In a rack of four roller lanes, each lane's side rail has to be screwed to two posts from the inside, as the post's channel encloses the back of the joint and a nut there would be awkward to hold. Design the piece between post and rail; 800 are needed a year. Heights are below the rail's top edge. The post is an open steel channel 72 mm wide with its flange edges towards the rail. A horizontal closed box section, 50 mm wide and 30 mm high, ends against this piece at 127 mm and is welded to it, as is the post. A roller's axle screw, with a 14 mm head, sits on the rail's outer face on the post's centre line at 66 mm, and must remain reachable through the post. One joint carries up to 1.9 kN downwards.

An open channel offers no face to screw into, so this piece bridges its flanges and supplies the threads. It is sawn from 80 x 8 mm bright S235 flat bar, drilled and tapped in a jig, then welded in and coated with the rack.

The 80 mm width stands 4 mm past the post on each side, which makes room for a fillet weld. The length of 112 mm runs from 36 to 148 mm below the rail's top, so it also backs the whole end of the box section, with 6 mm below it for the weld.

Four M8 threads, 40 mm apart across and 46 mm in height, spread the load and resist the rail's tilting. Between them a 16 mm hole clears the axle screw's head and lets a key through. A 6 mm hole opens into the box section, which would otherwise be sealed and trap hot gas while it is welded.

The part in FreeCAD (millimetres):

```python
"""Packer. Welded across a post's flanges and onto a stay's end; a rail is screwed to it from inside. About the rail's top."""

import FreeCAD as App
import Part
from FreeCAD import Vector

RAIL_H = 112
AXLE_DROP = 66
ACCESS_HOLE = 16
STAY_H = 30
STAY_DROP = RAIL_H + STAY_H / 2
PACKER_W, PACKER_T, PACKER_DROPS, VENT_D = 80, 8, (36, 148), 6
POST_SCREWS = [(x, drop) for x in (-20, 20) for drop in (50, 96)]
Y = Vector(0, 1, 0)


def holes(points, way, d, depth):
    """Plain holes from their mouths along way."""
    return [Part.makeCylinder(d / 2, depth, Vector(*p), way) for p in points]


face = -PACKER_T / 2
top, bottom = PACKER_DROPS
part = Part.makeBox(PACKER_W, PACKER_T, bottom - top, Vector(-PACKER_W / 2, face, -bottom))
part = part.cut(
    holes([(x, face, -drop) for x, drop in POST_SCREWS], Y, 8, PACKER_T)
    + holes([(0, face, -AXLE_DROP)], Y, ACCESS_HOLE, PACKER_T)
    + holes([(0, face, -STAY_DROP)], Y, VENT_D, PACKER_T)
)

result = part
Part.show(result)
```
